- The pin is the hinge of a roll carrier in a tow crimper head. The carrier swings 3.9 degrees for threading and otherwise floats a little on the tow.
- Datum: middle of the machine, along the pin.
- Two fixed stands hold it, from 72.5 to 102.5 mm on each side. Their 16 mm bores are slit and clamp the pin.
- Two greased bronze bushes in the carrier run on it. They are 20 mm long, centred 60.5 mm from the middle, with a finished bore of 16.00 mm.
- Worst load: 2.8 kN across the pin, shared by the bushes.
- It must not wander endwise if a clamp slackens, and must draw out sideways for service.
- Wet surroundings with spin finish.
- 40 a year.

One straight pin through both stands keeps the two bushes in line, which two stub pins would leave to the stands.

Each bush loads it with 1.4 kN, 12 mm from the stand. That is 17 N m on 401 mm³, or about 42 N/mm², so 16 mm is ample. I use 17-4PH bar, bought aged: it resists the wet without plating, which would upset the fit.

The pin is turned at both ends and ground to 15.985 mm over its whole 205 mm. This leaves 0.015 mm of play in the bushes, and the slit stands close on the same diameter. No shoulder or groove stops it from passing through.

Each end has a 1 mm chamfer and an M8 thread 18 mm deep. The threads hold end screws with washers against the stands, and later take a puller.

CAD program (CadQuery, mm):

```python
"""Pivot pin."""

import cadquery as cq

PITCH = {3: 0.5, 4: 0.7, 5: 0.8, 6: 1, 8: 1.25, 10: 1.5, 12: 1.75}  # ISO 261 coarse
CORE = {3: 2.5, 4: 3.3, 5: 4.2, 6: 5, 8: 6.8, 10: 8.5, 12: 10.2}
POINT = 0.3  # a drill's point, in diameters
HALF_W = 102.5
PIVOT_D = 16
PIVOT_PLAY = 0.015  # of the ground pin in its bushes, once they are pressed in
SIDES = (-1, 1)


def tap(side, d, depth):
    """Blind threads, drilled three pitches deeper."""
    end = cq.Workplane("XY", origin=(0, 0, side * HALF_W))
    core_depth = depth + 3 * PITCH[d]
    point = cq.Solid.makeCone(
        CORE[d] / 2,
        0,
        POINT * CORE[d],
        cq.Vector(0, 0, side * (HALF_W - core_depth)),
        cq.Vector(0, 0, -side),
    )
    core = end.circle(CORE[d] / 2).extrude(-side * core_depth).union(point)
    return core.union(end.circle(d / 2).extrude(-side * depth))


pin = (
    cq.Workplane("XY")
    .circle((PIVOT_D - PIVOT_PLAY) / 2)
    .extrude(HALF_W, both=True)
    .faces("<Z or >Z")
    .edges()
    .chamfer(1)
)
for side in SIDES:
    pin = pin.cut(tap(side, 8, 18))

result = pin
```
